A wheel suspension has a coil spring between two 6 mm steel plates, and both ends of the spring need something to sit on. The spring is 40 mm outside and 32 mm inside, and pushes with about 160 to 320 N. Each plate has one 8.3 mm hole on the spring's axis, and nothing may stand out on its far side. The lower plate tilts up to 9° as the wheel moves, so the spring's end works slightly on its seat, in floor dust and without grease. It has to stay centred and quiet. With four per machine that makes 1,200 a year.

Steel wire that works on a steel plate in dust would squeak and wear through the coating, so the seat is acetal, which slides dry. The force is small for it: 320 N on the ring between 32 and 40 mm, 452 mm², is 0.7 MPa.

The shape is three steps turned from rod. A 40 × 3 mm flange carries the whole end coil. A 31 mm spigot, 8 mm high, stands inside the spring with 0.5 mm of play all round, enough for the coil to tilt without climbing off. An 8 mm pin, 5 mm long, drops into the plate's hole and ends 1 mm short of the far side. The spring's force holds everything together, so there is no fastener. Both ends are chamfered 0.5 mm for easy entry. The same seat serves top and bottom.

The model, in CadQuery:

```python
"""Spring seat."""

import cadquery as cq

SPRING_D = 40
SEAT_T = 3
SEAT_SPIGOT = (31, 8)
SEAT_PIN = (8, 5)

result = (
    cq.Workplane("XY")
    .circle(SPRING_D / 2)
    .extrude(-SEAT_T)
    .union(cq.Workplane("XY").circle(SEAT_SPIGOT[0] / 2).extrude(SEAT_SPIGOT[1]))
    .union(cq.Workplane("XY").circle(SEAT_PIN[0] / 2).extrude(-SEAT_T - SEAT_PIN[1]))
    .faces("<Z or >Z")
    .edges()
    .chamfer(0.5)
)
```
